This is the bone of a robot's forearm, from the elbow servo to the wrist. Datum: the elbow axis, along x; y points back, heights run down the hanging forearm.

- Servo horns: faces at x = ±19, M2.5 threads at ±5.5 square.
- A fixed drum, 31.5 radius and 36 wide, lies between them.
- Wrist housing: its top at 128 down, M3 threads at (±15.5, 0).
- The wrist servo stands on the other side, shaft down on the forearm's line, held by M2 screws at (±7.3, 6.8) and (±7.3, -21.8).
- Covers rest 19.5 behind the axis, with M3 screws at 41, 65 and 105 down.
- A cable coupler, M3 at x = ±10, 85 down, lies inside.
- Worst load: the servo's 5.4 N m peak with the hand blocked 320 down.
- 120 a year.

Two horns, a rear face for the covers and a level seat for the wrist suggest a channel with a foot. One 3 mm aluminium blank gives all of it with three bends, and no joint can work loose.

The cheeks stand 38.3 mm apart, 0.15 mm clear of each horn, and the screws pull them in. The rear web starts 34 mm below the axis, where its corner clears the drum by 6 mm.

The web is weakest in the plain strip between the cheeks and the foot's bend. A hand blocked at 320 mm pushes back with 5.4 / 0.32 = 17 N, which acts 205 mm below the cheeks' ends: 3,500 N mm / (32.3 x 3² / 6) = 72 MPa. The foot is weaker still across its 10 mm hole and the two for the housing's screws, where 23.5 mm of width is left. When the hand is pushed forward instead, the housing bears on the front of the foot, and this row takes up to 17 x 192 / (23.5 x 3² / 6) = 93 MPa. 5052-H32 bears both and bends without cracking.

The foot narrows to a 22 mm tongue that reaches the servo's front screws. The cheeks end 10 mm above it, so the bends stay clear of each other. The cover and coupler holes are tapped M3 in the web.

CAD program (OpenSCAD, mm):

```openscad
// Forearm link. Here z runs up from the robot's floor, and the elbow axis lies at z = 1020.

$fn = 96;
eps = 0.01;

ELBOW_Z = 1020;
CLEAR_2_5 = 2.9;  // clearance holes
CLEAR_3 = 3.4;
SHEET = 3;
ELBOW_SERVO_WIDTH = 34;
ELBOW_HORN = 5.5;
SMALL_HOLES = [for (x = [-7.3, 7.3], y = [6.8, -21.8]) [x, y]];
HORN_PROUD = 2;
FORK_PLAY = 0.15;
HORN_X = ELBOW_SERVO_WIDTH / 2 + HORN_PROUD + FORK_PLAY;
LUG_R = 12;
FOREARM_WEB_Y = 16.5;
FOREARM_WEB_Z = [905, 986];
FOREARM_SCREW_Z = [955, 915];
YOKE_SCREW_Z = 979;
COUPLER_Z = 935;
COUPLER_SCREW_X = 10;
WRIST_SERVO_Z = 895;
WRIST_SCREW_X = 15.5;

FOREARM_BACK = FOREARM_WEB_Y + SHEET;
y = FOREARM_WEB_Y - SHEET;
flat = HORN_X - SHEET;
z = WRIST_SERVO_Z - SHEET;
top = ELBOW_Z + LUG_R;

function unit(v) = v / norm(v);

// The arc that rounds corner p, whose sides leave along a and b
function fillet(p, a, b, r, n = $fn / 4) =
    let (
        half = acos(a * b) / 2,
        sweep = 180 - 2 * half,
        centre = p + unit(a + b) * r / sin(half),
        from = p + a * r / tan(half) - centre,
        to = p + b * r / tan(half) - centre
    )
    [for (k = [0:n])
        centre + (from * sin(sweep * (1 - k / n)) + to * sin(sweep * k / n)) / sin(sweep)];

// A face from corners [x, y, radius]
module rounded(corners) {
    n = len(corners);
    pts = [for (c = corners) [c[0], c[1]]];
    polygon([for (i = [0:n - 1])
        each corners[i][2] == 0
            ? [pts[i]]
            : fillet(pts[i], unit(pts[(i + n - 1) % n] - pts[i]),
                     unit(pts[(i + 1) % n] - pts[i]), corners[i][2])]);
}

// The section of a bend about the origin, from +x to +y; the inside radius is t.
// Its ends reach into the legs by eps.
module bend(t = SHEET) {
    n = $fn / 4;
    polygon(concat(
        [[t, -eps], [2 * t, -eps]],
        [for (i = [0:n]) 2 * t * [cos(90 * i / n), sin(90 * i / n)]],
        [[-eps, 2 * t], [-eps, t]],
        [for (i = [n:-1:0]) t * [cos(90 * i / n), sin(90 * i / n)]]
    ));
}

module both_sides() {
    children();
    mirror([1, 0, 0]) children();
}

// A cheek that reaches up to one of the servo's two horns
module cheek() {
    translate([HORN_X, 0, 0])
        rotate([90, 0, 90])
            linear_extrude(SHEET)
                difference() {
                    rounded([
                        [y, FOREARM_WEB_Z[0], 0],
                        [y, FOREARM_WEB_Z[1] + 6, 0],
                        [LUG_R, FOREARM_WEB_Z[1] + 14, 0],
                        [LUG_R, top, 8],
                        [-LUG_R, top, 8],
                        [-LUG_R, FOREARM_WEB_Z[0], 4]
                    ]);
                    for (i = [-1, 1], j = [-1, 1])
                        translate([i * ELBOW_HORN, ELBOW_Z + j * ELBOW_HORN])
                            circle(d = CLEAR_2_5);
                }
}

module web() {
    difference() {
        translate([-flat, FOREARM_WEB_Y, z + 2 * SHEET])
            cube([2 * flat, SHEET, FOREARM_WEB_Z[1] - z - 2 * SHEET]);
        for (p = concat(
            [[0, YOKE_SCREW_Z]],
            [for (h = FOREARM_SCREW_Z) [0, h]],
            [for (s = [-1, 1]) [s * COUPLER_SCREW_X, COUPLER_Z]]
        ))
            translate([p[0], FOREARM_BACK + eps, p[1]])
                rotate([90, 0, 0])
                    cylinder(d = 3, h = SHEET + 2 * eps);
    }
}

module wrist_plate() {
    half = [
        [flat, y, 0],
        [flat + 4, y - 5, 0],
        [flat + 4, -7, 3],
        [11, -7, 3],
        [11, -25, 3]
    ];
    translate([0, 0, z])
        linear_extrude(SHEET)
            difference() {
                rounded(concat(half,
                    [for (i = [len(half) - 1:-1:0]) [-half[i][0], half[i][1], half[i][2]]]));
                circle(d = 10);
                for (s = [-1, 1])
                    translate([s * WRIST_SCREW_X, 0]) circle(d = CLEAR_3);
                for (p = SMALL_HOLES)
                    translate(p) circle(d = 2);
            }
}

module forearm_link() {
    web();
    both_sides() {
        cheek();
        translate([flat, y, FOREARM_WEB_Z[0]])
            linear_extrude(FOREARM_WEB_Z[1] - FOREARM_WEB_Z[0])
                bend();
    }
    translate([-flat, y, z + 2 * SHEET])
        rotate([90, 0, 90])
            linear_extrude(2 * flat)
                mirror([0, 1]) bend();
    wrist_plate();
}

forearm_link();
```
